Radio noise must not leak round a fan module where it enters its bay. This part bridges the gap between the module's metal grille and the bay's four walls.

Datum: the fans' outlet faces, y = 0, on the module's centre line; the module slides in along +y.

- Bay inside: 83.6 x 42 mm.
- Module sides under the contacts: z = ±20 above and below, x = ±41 at the sides on the latch springs, which are 18 mm high (z = ±9), and x = ±40.5 on the plastic above and below them, free from y = -0.6 to -12.
- It is clamped between the grille's front face, y = -0.5, and a plastic rim 81 mm wide and 39.3 mm high.
- M3 screws at (±5, 16), (37, ±16), (-37, -16); 3.1 mm pegs at (±5, -16); a 3.1 mm light pipe at (-37, 16).
- Block as little as possible of the air path: two 38 mm bores at x = ±21.
- Contact points no more than 20 mm apart, also round the corners.
- It must survive repeated insertion and 60 °C air. 50,000 a year.

Separate contact strips would need four fixings and leave joints at the corners. One foil does it all: a flat flange with a row of arched fingers on each edge, seven above, seven below and three at each side. I choose 301 spring stainless, 0.08 mm thick, pierced in a progressive die and then arched.

The fingers sit at 12 mm pitch. Round a corner their middles are about 14 mm apart. Each crown stands 1.38 mm proud when free. The bay leaves 1.0 mm above and below and 0.8 mm at the sides, so the fingers are pressed by 28% and 42%. At each side the two outer fingers lie mostly beyond the latch spring, where their toes can sink 0.5 mm to the plastic. That lowers their crowns by about half as much, 0.25 mm, and leaves 1.38 - 0.25 - 0.8 = 0.33 mm to press on the bay's wall: they touch, but more lightly.

The heel goes in first. It starts 0.5 mm below the module's side and rises at 21°, so the bay's edge rides up it and does not catch.

One window in the flange opens both bores, but for about 1 mm at their edges, and leaves a 6.6 mm eye at each screw, peg and pipe.

The part in FreeCAD (millimetres):

```python
"""Finger frame. Its flange lies between the bezel's rim and the grille, on both pegs and under all the fans' screws."""

import FreeCAD as App
import Part
from FreeCAD import Vector

FAN_X = 21
HOLE_Z = 16
INNER_X, OUTER_X = FAN_X - HOLE_Z, FAN_X + HOLE_Z
HOLES = [(x, z) for x in (-OUTER_X, -INNER_X, INNER_X, OUTER_X) for z in (-HOLE_Z, HOLE_Z)]
CLEAR = 3.4
GRILLE_T = 0.5
FOIL, FINGER_PITCH, FINGER_GAP, FINGER_R, SCORE = 0.08, 12, 1.3, 1, 0.4
SLOT_RUN = (0.7, 9.3)  # the slots stop just short of the heel
ARCH = [(0, 0, 0.68), (5, 1.9, 8), (9.9, FOIL / 2, 1), (11.3, FOIL / 2, 0)]  # heel, crown, toe, tip: run, rise, radius
HEEL_Y, LEG, FRAME_WINDOW, EYE = -GRILLE_T - FOIL / 2, 0.5, (38.7, 18), 6.6
BEZEL_W = 81
BEZEL_H = 40
BACK_Y = -GRILLE_T - FOIL
SPRING_T = 0.5
SPRING_X = BEZEL_W / 2 + SPRING_T
FINGER_ROWS = [(turn, BEZEL_H / 2, 2 * (SPRING_X - LEG), 7) for turn in (0, 180)] + [(turn, SPRING_X, 38, 3) for turn in (90, 270)]  # seat, length, fingers


def plate(x, z, centre_x=0):
    """Sheet of foil in the flange's plane, 2 x wide and 2 z high."""
    return Part.makeBox(2 * x, FOIL, 2 * z, Vector(centre_x - x, BACK_Y, -z))


def folded(corners, thickness):
    """Section (y, z) of a bent sheet from its middle line (u, v, radius)."""
    points = [Vector(0, c[0], c[1]) for c in corners]
    normals = [Vector(1, 0, 0).cross(b - a).normalize() for a, b in zip(points, points[1:])]

    def bends(side):
        """Start, middle and end of each bend's arc on one side of the sheet."""
        arcs = []
        for corner, point, n1, n2 in zip(corners[1:-1], points[1:-1], normals, normals[1:]):
            radius = corner[2] if n1.cross(n2).x > 0 else -corner[2]  # positive to the left
            centre = point + (n1 + n2) * (radius / (1 + n1.dot(n2)))
            arcs.append([centre + n * (side - radius) for n in (n1, (n1 + n2).normalize(), n2)])
        return arcs

    half = thickness / 2
    start, end = normals[0] * half, normals[-1] * half
    outline = [[points[0] + start]] + bends(half)
    outline += [[points[-1] + end], [points[-1] - end]]
    outline += [arc[::-1] for arc in reversed(bends(-half))] + [[points[0] - start]]
    edges = []
    for part, following in zip(outline, outline[1:] + outline[:1]):
        if len(part) == 3:
            edges.append(Part.Arc(*part).toShape())
        edges.append(Part.LineSegment(part[-1], following[0]).toShape())
    return Part.Face(Part.Wire(edges))


def arch_line():
    """Middle line of a finger (y, rise above its seat); the heel lies under the fans' faces and rises at 21 degrees."""
    return [(HEEL_Y, -LEG)] + [(HEEL_Y - run, rise, radius) for run, rise, radius in ARCH]


def finger_row(length, count):
    tip_y = HEEL_Y - ARCH[-1][0]
    section = folded(arch_line(), FOIL).translated(Vector(-length / 2, 0, 0))
    row = section.extrude(Vector(length, 0, 0))
    corners = [
        e
        for e in row.Edges
        if abs(e.CenterOfMass.y - tip_y) < 1e-5 and abs(abs(e.CenterOfMass.x) - length / 2) < 1e-5
    ]
    row = row.makeFillet(FINGER_R, corners)
    cutters = []
    for i in range(count - 1):
        x = (i - (count - 2) / 2) * FINGER_PITCH
        cutters.append(
            Part.makeBox(
                FINGER_GAP,
                SLOT_RUN[1] - SLOT_RUN[0],
                FINGER_PITCH,
                Vector(x - FINGER_GAP / 2, HEEL_Y - SLOT_RUN[1], -FINGER_PITCH / 2),
            )
        )
        # a nick in the toe opposite each slot
        cutters.append(Part.makeBox(SCORE, 2 * SCORE, 1, Vector(x - SCORE / 2, tip_y - SCORE, -0.5)))
    return row.cut(cutters)


def frame_window():
    """Opening of the finger frame (x, z), round an eye at each of the fans' holes."""
    (x, z), low = FRAME_WINDOW, HOLE_Z - EYE / 2

    def by_eye(edge):
        return abs(edge.CenterOfMass.x) < OUTER_X and abs(edge.CenterOfMass.z) < HOLE_Z

    def corners(shape):
        return [e for e in shape.Edges if e.BoundBox.YLength > FOIL / 2]

    fans = [plate(low, z, fan_x) for fan_x in (-FAN_X, FAN_X)]
    window = plate(x, low).multiFuse(fans).removeSplitter()
    window = window.makeFillet(3, [e for e in corners(window) if by_eye(e)])
    return window.makeFillet(0.5, [e for e in corners(window) if not by_eye(e)])


frame = plate(SPRING_X - LEG, BEZEL_H / 2 - LEG)  # flange
holes = [Part.makeCylinder(CLEAR / 2, FOIL, Vector(x, BACK_Y, z), Vector(0, 1, 0)) for x, z in HOLES]
frame = frame.cut(holes).cut(frame_window())
for turn, seat, length, count in FINGER_ROWS:
    row = finger_row(length, count).translated(Vector(0, 0, seat))
    frame = frame.fuse(row.rotated(Vector(0, 0, 0), Vector(0, 1, 0), turn))

result = frame.removeSplitter()
Part.show(result)
```
